In a robot arm's wrist, this piece links the pitch gear to the drive that turns a tablet; the datum is where the pitch axis (x) crosses the tablet's axis (forward). The pitch output faces it at x = -38, 45 mm across, with eight M3 threads on a 34 mm circle, a 3 mm dowel 17 mm forward and a 10 mm cable tube, while the gear's fixed case ends at x = -41. Round the tube spins the gear's 18 mm input shaft, which ends at x = -37, 1 mm past the output's face. The tablet's drive enters from the front: a 58 mm body whose flange bears 61 mm forward, with eight M3 screws on a 64 mm circle and a 3 mm dowel at 225°; behind 35 mm forward the body narrows to 55 mm. Covers leave a barrel 115 mm across and a nose 91 mm across, and need fixing points above and below. The pitch gear can deliver 28 N m; 100 a year, indoors.

Two drives meet here at right angles, and their seats must stay square, so both are cut in one solid block of 6061-T6. The metal between them is cleared first, since the block springs a little as it goes, and both seats are finished only then. A bent or screwed angle would put a bend or a joint in the most loaded corner.

The result is an L. The side plate is 8 mm thick with a 2 mm recess for the pitch output, and runs 1 mm clear of the gear's case. Its screw heads are sunk 2 mm, which leaves about 3.5 mm to the tablet's drive. The front plate is a ring 76 mm across and 7 mm thick round the 58 mm bore.

At 28 N m the side plate's 40 x 8 mm waist bends at 13 MPa. The front plate is twisted where it joins the side: 28,000 / (0.296 × 40 × 7²) = 48 MPa, far below the 160 MPa or so at which the alloy yields in shear. Blends of 10.5 mm lead from the ring toward its neck, but are cut off at x = -31.5 in a square step 2 mm high. Threads in the top and bottom edges take the covers.

The model, in FreeCAD:

```python
"""Wrist bracket."""

import math
import FreeCAD as App
import Part
from FreeCAD import Vector


def sin(angle):
    return math.sin(math.radians(angle))


def cos(angle):
    return math.cos(math.radians(angle))


def tan(angle):
    return math.tan(math.radians(angle))


def polar(radius, angle):
    return radius * cos(angle), radius * sin(angle)


def bolt_circle(diameter, count, start=None):
    """Evenly spaced points, half a step off the x axis unless a start angle is given."""
    start = 180 / count if start is None else start
    return [polar(diameter / 2, start + 360 * k / count) for k in range(count)]


FORWARD = App.Placement(Vector(), App.Rotation(Vector(1, 0, 0), 90))  # levels on its normal run forward, along -y
LEAD_IN = 0.5
FIT = 0.02  # play of a spigot in its seat
BOND = 0.05  # play of a bonded seat; a bonded bearing ring has FIT
PRESS = 0.02
CLEARANCE = {3: 3.4, 4: 4.5, 5: 5.5}
COUNTERBORE = {3: 6, 4: 8, 5: 10}
PITCH = {2.5: 0.45, 3: 0.5, 4: 0.7, 5: 0.8, 10: 1.5}
GRIP = {3: 6, 4: 7}  # a link's thickness under the screws of a reducer's output


class Reducer:
    """A hollow-shaft strain wave unit. z = 0 is its flange's seat, and the output looks up."""
    circle = 64
    screws = 8
    screw = 3
    face = 19
    shaft = 18
    output = 45
    output_circle = 34
    output_screws = 8
    output_screw = 3
    dowel = (3, 10)  # in the output: diameter, length


class Drive:
    reducer = Reducer
    sleeve = (10, 0.5)  # outside, wall
    outside = 58


HOUSING_FLANGE = 4
PILOT, SHAFT_RELIEF = 2, 1.5  # depths of the recesses that a link has for a reducer's output
FLANGE_DOWEL = (3, 16)
CLOCK = {"pitch": 180, "spin": 225}  # where the dowels stand, as each link is drawn
SMALL = Drive
SEAT_WALL = 7
FRAME_CORNER = 10.5
PITCH_SEAT = -57
PITCH_FACE = PITCH_SEAT + SMALL.reducer.face
TOOL_FACE = 84
TOOL_SEAT = TOOL_FACE - SMALL.reducer.face
BRACKET_SIDE = (PITCH_FACE - PILOT, PITCH_FACE + GRIP[3])
BRACKET_STEP = BRACKET_SIDE[1] + 0.5  # the front plate is no wider than the side plate up to here
BRACKET_FRONT = (TOOL_SEAT - HOUSING_FLANGE - SEAT_WALL, TOOL_SEAT - HOUSING_FLANGE)
BRACKET_HUB, BRACKET_WAIST, BRACKET_RING, BRACKET_SINK, BRACKET_THREAD = 26, 20, 38, 2, 5
WRIST_SCREWS = [((sum(BRACKET_SIDE) / 2, 0), BRACKET_HUB), ((0, -sum(BRACKET_FRONT) / 2), BRACKET_RING)]  # x, y and the bracket's height there
CROSS_AXIS = App.Placement(Vector(), App.Rotation(Vector(1, 1, 1), 120))  # x runs along y, y along z and the normal along x
OVERRUN = 1  # how far the cutter of a tapped hole stands out of its mouth


def placed(shapes, axis):
    return [shape.transformed(axis.toMatrix()) for shape in shapes]


def rod(radius, start, end, point=(0, 0)):
    return Part.makeCylinder(radius, abs(end - start), Vector(point[0], point[1], min(start, end)))


def holes(points, diameter, start, end):
    return [rod(diameter / 2, start, end, point) for point in points]


def drill_depth(size, thread):
    return thread + 2 * PITCH[size]


def blind_threads(points, size, mouth, way, thread):
    """Tapped holes that run from the level mouth in the sense way, with the drill's point."""
    core, deep = (size - PITCH[size]) / 2, drill_depth(size, thread)
    down = Vector(0, 0, way)
    cuts = []
    for x, y in points:
        top = Vector(x, y, mouth)
        tapped = Part.makeCylinder(size / 2, thread + OVERRUN, top - down * OVERRUN, down)
        drilled = Part.makeCylinder(core, deep - thread, top + down * thread, down)
        tip = Part.makeCone(core, 0, core / tan(59), top + down * deep, down)
        cuts.append(tapped.multiFuse([drilled, tip]))
    return cuts


def seat(diameter, mouth, floor):
    """A bore with a lead-in at its mouth."""
    r, way = diameter / 2, math.copysign(LEAD_IN, floor - mouth)
    lead = Part.makeCone(r + LEAD_IN, r, LEAD_IN, Vector(0, 0, mouth), Vector(0, 0, way))
    return lead.fuse(rod(r, mouth + way, floor))


def flange_points(drive):
    return bolt_circle(drive.reducer.circle, drive.reducer.screws)


def output_points(drive):
    return bolt_circle(drive.reducer.output_circle, drive.reducer.output_screws)


def flange_dowel(drive, clock=0):
    return [polar(drive.reducer.circle / 2, clock)]


def output_dowel(drive, clock=0):
    return [polar(drive.reducer.output_circle / 2, clock)]


def drive_seat(drive, clock, face, back):
    """The bore, the threads and the dowel's hole of the wall that carries a drive."""
    return [seat(drive.outside + FIT, face, back), *holes(flange_points(drive), drive.reducer.screw, face, back),
            *holes(flange_dowel(drive, clock), FLANGE_DOWEL[0] - PRESS, face, back)]


def relief(drive):
    """The recess that clears the end of a reducer's spinning shaft."""
    return drive.reducer.shaft + 3


def output_seat(drive, clock, face, way):
    """What a link needs to sit on a reducer's output, whose face lies at that level and looks in the sense way. The dowel alone bears the torque of a brake stop."""
    unit = drive.reducer
    back = face + way * (GRIP[unit.output_screw] + 4)
    return [seat(unit.output + FIT, face - way * PILOT, face), rod(relief(drive) / 2, face, face + way * SHAFT_RELIEF),
            *holes(output_points(drive), CLEARANCE[unit.output_screw], face, back),
            *holes(output_dowel(drive, clock), unit.dowel[0] - PRESS, face, back),
            rod((drive.sleeve[0] + BOND) / 2, face, back)]


def bracket_side():
    points = [(0, BRACKET_HUB), (-10, BRACKET_HUB), (-40, BRACKET_WAIST), (-BRACKET_FRONT[1], BRACKET_WAIST),
              (-BRACKET_FRONT[1], -BRACKET_WAIST), (-40, -BRACKET_WAIST), (-10, -BRACKET_HUB), (0, -BRACKET_HUB)]
    points = [Vector(x, y, 0) for x, y in points]
    hub = Part.Arc(points[-1], Vector(BRACKET_HUB, 0, 0), points[0]).toShape()
    outline = Part.Face(Part.Wire(Part.makePolygon(points).Edges + [hub]))
    outline.translate(Vector(0, 0, BRACKET_SIDE[0]))
    return outline


def bracket_front():
    # The fillet between the waist and the ring ends at the step
    reach = BRACKET_RING + FRAME_CORNER
    height = BRACKET_WAIST + FRAME_CORNER
    centre = Vector(-math.sqrt(reach ** 2 - height ** 2), height, 0)
    touch = centre * (BRACKET_RING / reach)
    step = Vector(BRACKET_STEP, height - math.sqrt(FRAME_CORNER ** 2 - (BRACKET_STEP - centre.x) ** 2), 0)
    middle = centre + (step + touch - centre * 2).normalize() * FRAME_CORNER

    def below(point):
        return Vector(point.x, -point.y, 0)

    waist = Part.makePolygon([step, Vector(BRACKET_STEP, BRACKET_WAIST, 0), Vector(BRACKET_SIDE[0], BRACKET_WAIST, 0),
                              Vector(BRACKET_SIDE[0], -BRACKET_WAIST, 0), Vector(BRACKET_STEP, -BRACKET_WAIST, 0), below(step)])
    arcs = [Part.Arc(below(step), below(middle), below(touch)),
            Part.Arc(below(touch), Vector(BRACKET_RING, 0, 0), touch),
            Part.Arc(touch, middle, step)]
    outline = Part.Face(Part.Wire(waist.Edges + [arc.toShape() for arc in arcs]))
    outline.translate(Vector(0, 0, BRACKET_FRONT[0]))
    return outline


front = bracket_front().extrude(Vector(0, 0, SEAT_WALL)).transformed(FORWARD.toMatrix())
side = bracket_side().extrude(Vector(0, 0, BRACKET_SIDE[1] - BRACKET_SIDE[0])).transformed(CROSS_AXIS.toMatrix())
bracket = front.fuse(side).removeSplitter()

cuts = placed(output_seat(SMALL, CLOCK["pitch"], PITCH_FACE, 1), CROSS_AXIS)
cuts += placed(holes(output_points(SMALL), COUNTERBORE[3], BRACKET_SIDE[1], BRACKET_SIDE[1] - BRACKET_SINK), CROSS_AXIS)
cuts += placed(drive_seat(SMALL, CLOCK["spin"], BRACKET_FRONT[1], BRACKET_FRONT[0]), FORWARD)
for point, height in WRIST_SCREWS:
    for way in (-1, 1):
        cuts += blind_threads([point], 3, way * height, -way, BRACKET_THREAD)
for tool in cuts:
    bracket = bracket.cut(tool)

result = bracket.removeSplitter()
Part.show(result)
```
